- Two of these, end to end, form the scrubbing surface of a fast brush under a pool robot.
- Core: a PVC hexagon, 15 mm across flats and 270 mm long, open at one end while the sleeves go on.
- Datum: the brush's axis, 28 mm above the pool floor. The surface must touch the floor.
- The brush turns in a channel whose roof is 31 mm above the axis and whose sides are at least 33 mm away.
- 137 rpm in both directions; 0.7 N m when it meets a twig or a drain cover.
- Chlorinated or salt water and grit.
- A dealer replaces it with the brush taken out.
- 40,000 a year.

The hexagon core can carry the torque by shape, so the sleeve has a hexagon bore, 0.2 mm undersize, and needs no glue. Each sleeve is 135 mm long, half the core, so one mould serves both. EPDM stands the water and flexes.

Six rows of blades reach 29 mm from the axis: they overlap the floor by 1 mm, bend on it, and clear the roof by 2 mm. A reach of 28 mm would just meet the floor, with no overlap at all: a blade moulded a few tenths of a millimetre short, or worn by grit, would miss it. The rows stand over the core's flats, where the wall is 3.1 mm; over the corners it is 2 mm. Each blade thins from 2 to 1 mm. Every row is cut into five blades of about 26 mm, so that one can bend over a twig while the others go on scrubbing.

The blades are radial and work alike in both directions. The mould has two halves and a hexagon pin, and the blades flex out of the halves.

The model, in build123d:

```python
"""Middle sleeve."""

from build123d import *

DRAFT = 1
MIDDLE_R = 29  # the axis is 28 above the floor, so the blades overlap it by 1
MIDDLE_HALF = 135
CORE_FLATS = 15
MIDDLE_BLADES = 5


def outline(points, r=0):
    """A polygon on XY that faces up, its corners rounded by r."""
    area = sum(a[0] * b[1] - a[1] * b[0] for a, b in zip(points, [*points[1:], points[0]]))
    face = Face(Wire.make_polygon(points if area > 0 else points[::-1]))
    return face.fillet_2d(r, face.vertices()) if r else face


def drafted(plane, face, height, draft=DRAFT):
    """The face raised from the plane, narrowing as it rises."""
    return plane.location * (Solid.extrude_taper(face, (0, 0, height), draft) if draft else Solid.extrude(face, (0, 0, height)))


def level(z, way=1):
    """A plane square to the brush's axis, at z along it; with way = -1 it faces the other way, and its y is reversed."""
    return Plane((0, 0, z), (1, 0, 0), (0, 0, way))


length = MIDDLE_HALF / MIDDLE_BLADES
blade = outline([(CORE_FLATS / 2 + 1, -1), (MIDDLE_R, -0.5), (MIDDLE_R, 0.5), (CORE_FLATS / 2 + 1, 1)])
with BuildPart() as sleeve:
    with BuildSketch():
        Circle(CORE_FLATS / 2 + 3)
        RegularPolygon(CORE_FLATS / 2 - 0.1, 6, major_radius=False, mode=Mode.SUBTRACT)
    extrude(amount=MIDDLE_HALF)
    add([Rot(Z=60 * row + 30) * drafted(level(length * k + 0.6), blade, length - 1.2, 0) for row in range(6) for k in range(MIDDLE_BLADES)])

result = sleeve.part
```
